- Moving shut-off part of a pilot-operated hydraulic valve; 2,000 are needed a year.
- Datum: the plane of the seat circle, 72.5 mm across, on a hard 90° cone that opens upwards.
- Above it, a 76 mm relief runs to 38 mm, then a 75 ±0.005 mm guide bore from 39 to 120 mm, with a lead-in above.
- A flat cover at 124 mm stops the part after 23 mm of lift. The cover has a central recess, 50 mm across.
- A closing spring, 47 mm outside, needs its lower end at 17 mm when shut.
- Pressure: 420 bar above with tank below gives 186 kN onto the seat. Reversed, it gives 186 kN onto the cover.
- Leakage along the guide: below 2 L/min. The part must not stick.
- It goes in from above, and a simple inside puller must draw it out the same way.
- Mineral oil, -20 to +80 °C.

A cup, open upwards, takes the spring in a 50 mm pocket and puts its rim against the cover outside the recess. Its 105 mm length leaves the 23 mm lift.

Seat and guide both need a hard surface, so it is turned from 20MnCr5 bar, case-hardened and ground. The guide and seating edge are ground in one holding to keep them concentric.

The seating land is 2 mm wide and a quarter of a degree flatter than the cone. It touches at its outer edge first, then spreads the 186 kN at about 590 N/mm². The 21 mm floor sees about 155 N/mm² as a supported plate.

The 74.97 mm skirt has 0.02 to 0.04 mm of play to limit leakage, but hot oil at the loosest fit may still exceed 2 L/min. Five grooves even out the pressure round it against sticking. A 74.7 mm pilot land leads it into the bore. A 55 mm groove inside the pocket gives the puller its hold.

The model, in build123d:

```python
"""Poppet. Heights are from its closed face, 4 mm below the plane of the seat circle when shut.

CAVITY_DEPTH, SEAT_Z and POPPET_Z are from the floor of the valve's cavity, 31 mm below that plane.
"""

from math import cos, radians, sin, tan
from build123d import *

CAVITY_DEPTH = 155
STROKE = 23
TAPER = tan(radians(30))
EDGE = 0.3
GUIDE_D = 75
SEAT_D, SEAT_Z = 72.5, 31  # sealing circle on a cone with 45 degree flanks
ROOT_R = 0.8
GUIDE_PLAY = 0.03  # full pressure round the outside of the guide takes up to 0.02 of it
POPPET_D = GUIDE_D - GUIDE_PLAY
TIP_H = 4  # cone under the seating edge, flatter than the seat
LAND_W, LAND_ANGLE = 2, radians(44.75)  # touches at the seating edge, and bears all across at full pressure
LAND_D, LAND_FOOT = SEAT_D - 2 * LAND_W * cos(LAND_ANGLE), TIP_H - LAND_W * sin(LAND_ANGLE)
TIP_D = LAND_D - 2 * LAND_FOOT / TAPER
POPPET_Z = SEAT_Z - TIP_H
POPPET_L = CAVITY_DEPTH - STROKE - POPPET_Z
PILOT_D, PILOT_FOOT, PILOT_TOP = 74.7, 8, 12  # too short to wedge, it leads the skirt squarely into the guide
RELIEF_D, RELIEF_FOOT, RELIEF_TOP, SKIRT_FOOT = 73.5, 13, 22, 23
BALANCE_AT, BALANCE_W = range(53, 94, 10), 1  # half-round pressure-balancing grooves
POCKET_D, FLOOR, POCKET_R = 50, 21, 1.2
PULLER_D, PULLER_TOP, PULLER_FOOT = 55, 90, 84  # groove in the pocket for a hook or inside puller
PULLER_RAMP = PULLER_FOOT - (PULLER_D - POCKET_D) / 2 / TAPER
POCKET_MOUTH, POCKET_LEAD, RIM_CHAMFER = 56, 6, 1
SPOT_D, SPOT_DEPTH, SPOT_RADIUS, SPOT_ANGLE = 2.5, 2, 32, 60  # hole in the rim


def corners(sketch, d):
    """The corners of a half section that lie on diameter d, from the lowest up."""
    return sketch.vertices().filter_by(lambda v: abs(2 * v.X - d) < 0.001).sort_by(Axis.Y)


with BuildPart() as poppet:
    with BuildSketch(Plane.XZ) as outside:
        Polygon((0, 0), (TIP_D / 2, 0), (LAND_D / 2, LAND_FOOT), (SEAT_D / 2, TIP_H), (PILOT_D / 2, PILOT_FOOT),
                (PILOT_D / 2, PILOT_TOP), (RELIEF_D / 2, RELIEF_FOOT), (RELIEF_D / 2, RELIEF_TOP),
                (POPPET_D / 2, SKIRT_FOOT), (POPPET_D / 2, POPPET_L), (0, POPPET_L), align=None)
        chamfer(corners(outside, POPPET_D)[-1], RIM_CHAMFER)
        with Locations([(POPPET_D / 2, z) for z in BALANCE_AT]):
            Circle(BALANCE_W / 2, mode=Mode.SUBTRACT)
    revolve(axis=Axis.Z)
    with BuildSketch(Plane.XZ) as pocket:
        Polygon((0, FLOOR), (POCKET_D / 2, FLOOR), (POCKET_D / 2, PULLER_RAMP), (PULLER_D / 2, PULLER_FOOT),
                (PULLER_D / 2, PULLER_TOP), (POCKET_D / 2, PULLER_TOP), (POCKET_D / 2, POPPET_L - POCKET_LEAD),
                (POCKET_MOUTH / 2, POPPET_L), (0, POPPET_L), align=None)
        fillet(corners(pocket, POCKET_D)[0], POCKET_R)
        fillet(corners(pocket, PULLER_D), ROOT_R)
        chamfer(corners(pocket, POCKET_D)[-2], EDGE)
    revolve(axis=Axis.Z, mode=Mode.SUBTRACT)
    with Locations((0, 0, POPPET_L)), PolarLocations(SPOT_RADIUS, 1, SPOT_ANGLE):
        Hole(SPOT_D / 2, SPOT_DEPTH)

result = poppet.part
```
